Long batteries overhang the main grip pad on a quadcopter's top plate. Add a small grip on the right, ahead of that pad, to support the overhang at the same level. The battery pad is 1 mm high.

From the frame centre, x right and y forward:
- the battery pad's front edge runs through (0, 37.3), (11.6, 43.2) and (16, 41)
- a cable window's edge runs from (6.7, 41.5) to (4.7, 62.3)
- the plate's outer edge runs from (21.4, 43.6) to (20.3, 65.5)
- a camera base begins at y 63.

The plate is smooth laminate and gets wet and dusty. Packs slide over this spot at every change, so the grip must not peel. It is stuck on by hand; 1,500 a year.

The grip must match a neighbour 1 mm high, so it is cut from 1 mm silicone sheet. A higher piece would lift the battery off the main pad. The sheet's back is primed and carries pressure-sensitive tape, since ordinary adhesive lets go of bare silicone. A steel-rule die cuts the outline in one stroke.

The shape is a four-sided patch about 16 mm long. It keeps some 3 mm from the cable window, so a lead pulled through does not catch its edge, and stops short of the camera base. Its rear edge leaves a gap of 0.8 mm to the battery pad at the inner end, which widens to some 5 mm at the outer end, where the pad's edge turns back. Corners have 0.8 mm radii, since a sharp corner is where a pad starts to peel. The outline is handed: turned over, its adhesive would face up.

The model, in FreeCAD:

```python
"""Front grip."""

import FreeCAD as App
import Part
from FreeCAD import Vector

PAD_T, SOFT_R = 1, 0.8
FRONT_GRIP = [(8.4, 59.3), (14, 56.7), (16.7, 46.8), (9.8, 43.2)]


def outline(points):
    """The face inside an outline."""
    return Part.Face(Part.makePolygon([Vector(x, y, 0) for x, y in [*points, points[0]]]))


grip = outline(FRONT_GRIP).extrude(Vector(0, 0, PAD_T))
upright = [e for e in grip.Edges if e.BoundBox.ZLength > PAD_T / 2]
grip = grip.makeFillet(SOFT_R, upright)

result = grip
Part.show(result)
```
